- Slides on a stem and sets the rest position of an air valve's spool.
- Datum: the end cap's flat face, which this part just touches at rest.
- A compression spring, 15 outside and 11 inside, pushes it toward the cap with 103 N; its end lies 1.2 mm from the datum.
- The 6.5 mm stem ends 11.5 mm from the datum. A screw head there, 8 mm across and 3.1 high, must catch the seat at exactly that height.
- When the valve shifts, stem and head move up to 7 mm toward the cap while the seat stands still and the spring reaches 146 N.
- It works inside a 15.5 mm bore, greased, in dry air. 16,000 a year.

Position depends on one length: from the face on the cap to the shoulder under the screw head. I cut both in one chucking and hold 11.5 within 0.03.

- The collar is 15 across and 1.2 thick. It carries the spring and clears the 15.5 bore.
- A 10.5 sleeve centres the spring's 11 inside.
- The 8.5 bore lets the 8 head travel. After 7 of movement the head is still 11.5 - 3.1 - 7 = 1.4 from the cap.
- The floor is 1.5 thick with a 6.7 hole, which slides on the 6.5 stem. The head bears on a ring of 15 mm²: 103 N gives 7 MPa.

Free-cutting brass turns quickly and slides well on the stem, so no bush or coating is needed.

CAD program (FreeCAD, mm):

```python
"""Spring seat."""

import FreeCAD as App
import Part
from FreeCAD import Vector

EDGE = 0.4
SPRING_D = 15
COLLAR_H = 1.2
SPIGOT_D = 10.5
SEAT_L, SEAT_BORE, SEAT_FLOOR, STEM_HOLE = 13, 8.5, 1.5, 6.7

seat = Part.makeCylinder(SPIGOT_D / 2, SEAT_L)
top_edges = [e for e in seat.Edges if abs(e.CenterOfMass.z - SEAT_L) < 1e-6]
seat = seat.makeChamfer(EDGE, top_edges)
seat = seat.fuse(Part.makeCylinder(SPRING_D / 2, COLLAR_H)).removeSplitter()

# the screw's head travels in the bore; its floor is the shoulder that sets the centre
bore = Part.makeCylinder(SEAT_BORE / 2, SEAT_L - SEAT_FLOOR + 1, Vector(0, 0, -1))
stem_hole = Part.makeCylinder(STEM_HOLE / 2, SEAT_L + 2, Vector(0, 0, -1))
seat = seat.cut(bore).cut(stem_hole)

result = seat
Part.show(result)
```
